In a bicycle brake lever, this piece joins the swinging blade to the brake wire. Origin at the rivet that holds it to the blade.
- The blade's arm is 3.4 mm thick and rounded to 4.4 mm about the rivet.
- The rivet is 4 mm across through the arm and on one side of it, and 3 mm on the other.
- The wire is 1.6 mm, with a barrel nipple 7 mm across and 6 mm long, lying parallel to the rivet.
- The piece must swing freely, so that the wire stays straight through the stroke.
- Wire pull reaches 1,000 N and must be shared evenly by both sides of the arm.
- A mechanic puts the nipple in by hand, wire attached, and it mustn't fall out in use.
- Width along the rivet: 7 mm at most, without the rivet's heads.
- Wet and salty; 200,000 a year.

One strip folded into a stirrup reaches both sides of the arm without a joint. I stamp it from 1.2 mm C45, fold it with a 3.6 mm gap, harden it to 38 HRC and zinc it. It is 6 mm wide, the length of the nipple, so both sides bear.

The 7.2 mm nipple seat is 8.2 mm from the rivet, which clears the arm's rounded end by 0.2 mm. The wire enters through a slanted slit in the lower side only. It then swings into a cross slot in the fold, 1.9 mm wide at its narrowest, whose lips hold wire and nipple in the middle.

The rivet holes are 4.2 and 3.2 mm. At 500 N a side, the smaller bears 500/(3 x 1.2) = 139 MPa. The highest stress is local; I estimate 770 MPa against a yield of about 950, to be tested.

CAD program (CadQuery, mm):

```python
"""Cable link. A folded stirrup, about its rivet. The wire goes in by a slanted slit in the lower side, then swings into
a cross slot in the fold, whose lips keep it and its nipple in the middle."""

from math import asin, degrees
import cadquery as cq

LINK_T = 1.2
LINK_GAP = 3.6
LINK_BEND_X = 13
LINK_SIDE = [(LINK_BEND_X, 6.6, 0), (7, 6.6, 6), (-3.8, 2.8, 3.3), (-3.8, -3, 3.3), (8, -5.5, 6), (LINK_BEND_X, -4.9, 0)]
NIPPLE_X, NIPPLE_D = 8.2, 7.2  # seat for the standard 7 x 6 barrel nipple
LINK_SLOT_W, LINK_SLOT_R = 1.9, 0.8  # passes the standard 1.6 mm brake wire
LINK_SLOT_ANGLE = degrees(asin(LINK_SLOT_W / LINK_GAP))
LINK_SLIT_Y = (-0.7, -3.4)  # the way in lies beside the line of pull
LINK_SLIT = [
    (NIPPLE_X, LINK_SLOT_W / 2),
    *((LINK_BEND_X, y) for y in LINK_SLIT_Y),
    (NIPPLE_X, -LINK_SLOT_W / 2),
]
RIVET_D, RIVET_TAIL_D, RIVET_PLAY = 4, 3, 0.2

inner, far = LINK_GAP / 2, LINK_SLIT_Y[1]

# One side, its corners (x, y, radius) rounded
side = cq.Workplane("XY", origin=(0, 0, inner)).polyline([c[:2] for c in LINK_SIDE]).close().extrude(LINK_T)
for x, y, radius in LINK_SIDE:
    if radius:
        corner = cq.selectors.NearestToPointSelector((x, y, inner + LINK_T / 2))
        side = side.edges("|Z").edges(corner).fillet(radius)

# The fold that joins the two sides
top, bottom = LINK_SIDE[0][1], LINK_SIDE[-1][1]
fold = (
    cq.Workplane("YZ", origin=(LINK_BEND_X, 0, 0))
    .moveTo((top + bottom) / 2, inner + LINK_T / 2)
    .rect(top - bottom, LINK_T)
    .revolve(180, (0, 0, 0), (1, 0, 0))
)
link = side.union(side.mirror("XY")).union(fold)

# Rivet and nipple holes
link = (
    link.cut(cq.Workplane("XY").circle((RIVET_TAIL_D + RIVET_PLAY) / 2).extrude(LINK_GAP, both=True))
    .cut(cq.Workplane("XY").circle((RIVET_D + RIVET_PLAY) / 2).extrude(LINK_GAP))
    .cut(cq.Workplane("XY").moveTo(NIPPLE_X, 0).circle(NIPPLE_D / 2).extrude(LINK_GAP, both=True))
)

# Slit in the lower side, on through the lower half of the fold
slit = (
    cq.Workplane("XY")
    .polyline(LINK_SLIT[:2] + [(LINK_BEND_X + LINK_GAP, y) for y in LINK_SLIT_Y] + LINK_SLIT[2:])
    .close()
    .extrude(-LINK_GAP)
)

# Cross slot in the fold
slot = (
    cq.Workplane("XZ", origin=(LINK_BEND_X, far, 0))
    .polarLine(2 * LINK_GAP, -LINK_SLOT_ANGLE)
    .polarLineTo(2 * LINK_GAP, LINK_SLOT_ANGLE)
    .close()
    .extrude(far - LINK_SLOT_W / 2)
)
link = link.cut(slit).cut(slot)

# Round the corners of the cross slot, but not the lip beside the slit
link = (
    link.edges()
    .filter(
        lambda e: abs(e.Length() - LINK_T) < 0.01
        and e.Center().x > LINK_BEND_X + LINK_T
        and (e.Center().z > 0 or e.Center().y > 0)
    )
    .fillet(LINK_SLOT_R)
)

result = link
```
